We need a seat for the return spring of a parking brake's push rod, inside the caliper's 35 mm bore and always in brake fluid. Measure from the circlip that stops the seat from moving toward the piston.

The rod's plate rests 2.3 mm behind the circlip and comes to 1.1 mm behind it when the brake is on. The spring stands on that plate. It is 20.5 mm outside and 15.5 mm inside, and needs a fitted length of about 18 mm to give its 230 N, rising to 255 N. With new pads, a 14 mm sleeve comes back through the middle of the spring, and the parts inside the hollow piston come to 18.5 mm ahead of the circlip. The piston's cavity is 30 mm across. Yearly number: 400,000.

The spring needs more length than there is behind the circlip, so the seat is a top hat that reaches forward into the hollow piston. It is drawn from 0.8 mm DC01 in two stages, then restruck, pierced and trimmed; a soft drawing steel suits the depth.

The 34.6 mm flange bears on the circlip and leaves 0.3 mm to the rod's plate when the brake is fully on. The hat is 17.3 mm high overall, which gives the spring its 18 mm and stays 2 mm clear of the parts in the piston. Its inside is 22 mm across, 0.75 mm clear of the spring all round.

The hole in the top is 14.8 mm: wide enough for the 14 mm sleeve, and small enough to leave the spring's end coil a full seat. The bends have 1.2 mm inside radii, one and a half thicknesses. The sheet would tear if it were drawn over edges that tight, so both draws use radii of at least 3.2 mm, four thicknesses, and the restrike then brings the bends to size.

The part in FreeCAD (millimetres):

```python
"""Spring cage. Z runs toward the piston from the flange's back face, 0.8 mm behind the circlip."""

import FreeCAD as App
import Part
from FreeCAD import Vector

CAGE_T, CAGE_D, CAGE_RIM, CAGE_H, CAGE_HOLE, CAGE_BEND = 0.8, 23.6, 34.6, 17.3, 14.8, 1.2

wall = CAGE_D / 2
outer_bend = CAGE_BEND + CAGE_T

top_centre = Vector(wall - outer_bend, 0, CAGE_H - outer_bend)
flange_centre = Vector(wall + CAGE_BEND, 0, outer_bend)


def line(start, end):
    return Part.LineSegment(start, end).toShape()


def bend(start, end, centre):
    radius = (start - centre).Length
    middle = centre + ((start + end) * 0.5 - centre).normalize() * radius
    return Part.Arc(start, middle, end).toShape()


# inside surface, from the top to the flange
p1 = Vector(CAGE_HOLE / 2, 0, CAGE_H - CAGE_T)
p2 = Vector(wall - outer_bend, 0, CAGE_H - CAGE_T)
p3 = Vector(wall - CAGE_T, 0, CAGE_H - outer_bend)
p4 = Vector(wall - CAGE_T, 0, outer_bend)
p5 = Vector(wall + CAGE_BEND, 0, 0)
p6 = Vector(CAGE_RIM / 2, 0, 0)
# outside surface, from the flange back to the top
p7 = Vector(CAGE_RIM / 2, 0, CAGE_T)
p8 = Vector(wall + CAGE_BEND, 0, CAGE_T)
p9 = Vector(wall, 0, outer_bend)
p10 = Vector(wall, 0, CAGE_H - outer_bend)
p11 = Vector(wall - outer_bend, 0, CAGE_H)
p12 = Vector(CAGE_HOLE / 2, 0, CAGE_H)

profile = Part.Wire([
    line(p1, p2),
    bend(p2, p3, top_centre),
    line(p3, p4),
    bend(p4, p5, flange_centre),
    line(p5, p6),
    line(p6, p7),
    line(p7, p8),
    bend(p8, p9, flange_centre),
    line(p9, p10),
    bend(p10, p11, top_centre),
    line(p11, p12),
    line(p12, p1),
])

cage = Part.Face(profile).revolve(Vector(0, 0, 0), Vector(0, 0, 1), 360)

result = cage
Part.show(result)
```
